Users set a heater's temperature by turning this through 300° against an engraved scale. Heights are in mm from the panel's steel face, along the shaft.

- Shaft: 6 across, 4.5 over a flat on its last 7, ending at height 14.5. That last 7 is knurled, with crests 0.2 over the diameter.
- The pointer lies opposite the flat.
- Under it: a film 0.5 thick; a washer 14 across up to 0.5; a nut 11 across flats up to 2.5; a bush 9 across up to 3.0.
- Scale: begins 11.1 from the axis and must stay visible.
- Torque: 0.6 N·m when forced against the stop.
- Bare hands and gloves; wiped with 70% ethanol.
- 3,000 a year.

At 3,000 a year a small two-plate mould pays, and PA6 is tough enough to be pressed over a knurl. If the flat alone took the 0.6 N·m, the pressure at its edge would be 3 × 600 / (2.6² × 6) = 44 MPa; the knurl shares that load.

The skirt is 18 mm across and the pointer reaches 9.2 mm from the axis, 2 mm short of the scale. The skirt's edge sits 1 mm above the film. Inside, the part is cored out to clear the nut, and the hub starts 2 mm up, 0.5 mm clear of the bush.

The bore opens with a taper that finds the shaft. Only the last 6 mm grips, at 5.94 mm across with a matching flat.

Coring also keeps the outer wall at about 1.2 to 1.6 mm, so the face doesn't sink. All of it draws straight out of the mould.

The part in FreeCAD (millimetres):

```python
"""Knob. The pointer faces +y, and the shaft's flat lies opposite. z = 0 is the skirt's edge, 1.5 above the panel's steel face."""

import FreeCAD as App
import Part
from FreeCAD import Vector

KNOB_D, KNOB_TOP_D, KNOB_H, KNOB_RECESS, KNOB_SEAT, KNOB_BORE, KNOB_GRIP = 18, 11.8, 15.5, 2, 7, 13, 0.06
SHAFT_D = 6
FLAT = 4.5


def turned(*points):
    """Solid of revolution about Z from (radius, z) points."""
    outline = [Vector(r, 0, z) for r, z in points]
    face = Part.Face(Part.makePolygon(outline + outline[:1]))
    return face.revolve(Vector(0, 0, 0), Vector(0, 0, 1), 360)


base, top = KNOB_D / 2, KNOB_TOP_D / 2

# cone on a skirt, with a raised rim
knob = turned((0, 0), (base, 0), (base - 0.1, 2), (top, KNOB_H), (top - 1.2, KNOB_H), (top - 1.5, KNOB_H - 0.5), (0, KNOB_H - 0.5))

# pointer
sections = []
for z, width, tip in ((0, 2.2, base + 0.2), (KNOB_H, 1.6, 7.6)):
    x, y = width / 2, top - 0.8
    sections.append(Part.makePolygon([Vector(-x, y, z), Vector(x, y, z), Vector(x, tip, z), Vector(-x, tip, z), Vector(-x, y, z)]))
knob = knob.fuse(Part.makeLoft(sections, True)).removeSplitter()

# cored out round the hub and over the bush's nut
coring = turned((0, 0), (base - 1.3, 0), (5.25, KNOB_BORE), (4.45, KNOB_BORE), (4.3, KNOB_RECESS), (0, KNOB_RECESS))
rims = [e for e in coring.Edges if isinstance(e.Curve, Part.Circle) and abs(e.CenterOfMass.z - KNOB_BORE) < 0.01]
knob = knob.cut(coring.makeFillet(0.35, rims))
knob = knob.cut(Part.makeCone(SHAFT_D / 2 + 0.2, SHAFT_D / 2 + 0.05, KNOB_SEAT))

# the seat grips, and its flat drives
depth = KNOB_BORE - KNOB_SEAT
seat = Part.makeCylinder((SHAFT_D - KNOB_GRIP) / 2, depth, Vector(0, 0, KNOB_SEAT))
seat = seat.common(Part.makeBox(SHAFT_D, SHAFT_D, depth, Vector(-SHAFT_D / 2, SHAFT_D / 2 - FLAT, KNOB_SEAT)))
knob = knob.cut(seat)

result = knob.removeSplitter()
Part.show(result)
```
